This part of a robot's elbow swings with the elbow's gear and carries the forearm, which rolls about its own length. The origin is where the two axes cross: x along the forearm, z along the elbow's axis.

- Gear: flat pad at z = 18 mm with a 9.7 mm boss, 2 mm high; M4 threads at x ±8, y ±11.5; two 4 mm dowels at y ±13 that stand out 14 mm. M4 × 40 bolts with 1 mm washers must reach 7 mm into it.
- Roll shaft: 8 mm, in two 8 × 16 × 5 mm bearings with outer end faces at x = −18 and 26 mm.
- Roll servo: front of its flange at x = −42.5 mm, 2.9 mm tapping screws at y = 14.35 and −34.65, z ±5. Its 22 mm horn turns at x = −28 mm.
- Load: 20 N m peak about z; 1.7 N m of bending from the forearm.
- 10 a year.

Bearings lie along one axis, bolts along another, and a servo hangs behind on two legs. Milled from solid, most of the stock would be chips, so I print it in PA12 and then bore the two bearing seats and ream the dowel holes.

The body is 44 × 36 mm and runs from z = −14 to 18 mm. That height of 32 mm leaves exactly 7 mm of an M4 × 40 bolt for the gear. The bolts pass 2.75 mm beside the 13 mm bore between the bearings.

Bolts in nylon loosen as it creeps, so they only clamp, and the dowels take the torque. At the peak each one carries 20 / 0.026 = 770 N, or 14 MPa over 4 × 14 mm.

The upper leg starts 11.6 mm from the roll axis, 0.6 mm clear of the servo's horn. The lower one is longer, because the servo's axis is off its middle, and widens toward the body.

CAD program (CadQuery, mm):

```python
"""Elbow block."""

import math
import cadquery as cq

LEAD_IN = 0.5
CLEAR = {2: 2.4, 2.5: 2.9, 3: 3.4, 4: 4.5, 5: 5.5, 6: 6.6}
PILOT = {2.2: 1.7, 2.9: 2.2, 3.5: 2.7}  # for tapping screws in plastic
B688 = dict(bore=8, outside=16, width=5, inner=10.6)
STANDARD = dict(
    length=40.7, width=19.7, case=37, flange=27, flange_t=2.5, reach=44, nose=10.2, tabs=54.5,
    span=49, gap=10, hole=3.4, horn=22, horn_t=4, pcd=16, thread=3,
)
ELBOW_SCREW_SPAN = (16, 23)
ELBOW_DOWEL = (4, 30)
ELBOW_DOWEL_SPAN = 26
ELBOW_BLOCK, ELBOW_HALF, ELBOW_UNDER = (-18, 26), 18, -14
ROLL_HORN = -28


def seat(d, mouth, floor, on):
    """A bearing's seat with its lead-in."""
    way = math.copysign(1, floor - mouth)
    return (
        cq.Workplane(on)
        .polyline([
            (mouth, 0),
            (mouth, d / 2 + LEAD_IN),
            (mouth + way * LEAD_IN, d / 2),
            (floor, d / 2),
            (floor, 0),
        ])
        .close()
        .revolve(360, (0, 0, 0), (1, 0, 0))
    )


def servo_screws(s):
    middle = s["nose"] - s["length"] / 2
    return [(middle + x * s["span"] / 2, y * s["gap"] / 2) for x in (-1, 1) for y in (-1, 1)]


def flange_faces(s):
    """The underside and the top of a servo's mounting flange, from the horn's face."""
    return s["flange"] - s["reach"], s["flange"] + s["flange_t"] - s["reach"]


(rear, front), h, face = ELBOW_BLOCK, ELBOW_HALF, flange_faces(STANDARD)[1]
foot = ROLL_HORN + face

block = (
    cq.Workplane("XY", origin=((rear + front) / 2, 0, ELBOW_UNDER))
    .rect(front - rear, 2 * h)
    .extrude(h - ELBOW_UNDER)
    .edges("|Z")
    .fillet(4)
)

# the two legs that carry the roll servo
upper_leg = (
    cq.Workplane("XY")
    .polyline([(foot, 11.6), (rear + 4, 11.6), (rear + 4, h), (foot, h)])
    .close()
    .extrude(9, both=True)
)
lower_leg = (
    cq.Workplane("XY")
    .polyline([
        (foot, -31.2),
        (foot + 10, -31.2),
        (rear, -h + 5),
        (rear + 14, -h + 5),
        (rear + 14, -h),
        (foot + 13, -38),
        (foot, -38),
    ])
    .close()
    .extrude(9, both=True)
)

pilots = (
    cq.Workplane("YZ", origin=(foot, 0, 0))
    .pushPoints(servo_screws(STANDARD))
    .circle(PILOT[2.9] / 2)
    .extrude(9)
)
shaft_bore = (
    cq.Workplane("YZ", origin=(rear, 0, 0))
    .circle((B688["outside"] - 3) / 2)
    .extrude(front - rear)
)

result = (
    block.union(upper_leg)
    .union(lower_leg)
    .cut(pilots)
    .cut(shaft_bore)
    .cut(seat(B688["outside"], rear, rear + B688["width"], "XY"))
    .cut(seat(B688["outside"], front, front - B688["width"], "XY"))
    .cut(seat(10, h, h - 3, "ZX"))
    .faces(">Z")
    .workplane(origin=(0, 0, h))
    .rarray(*ELBOW_SCREW_SPAN, 2, 2)
    .hole(CLEAR[4])
    .faces(">Z")
    .workplane(origin=(0, 0, h))
    .pushPoints([(0, ELBOW_DOWEL_SPAN / 2), (0, -ELBOW_DOWEL_SPAN / 2)])
    .hole(ELBOW_DOWEL[0])
)
```
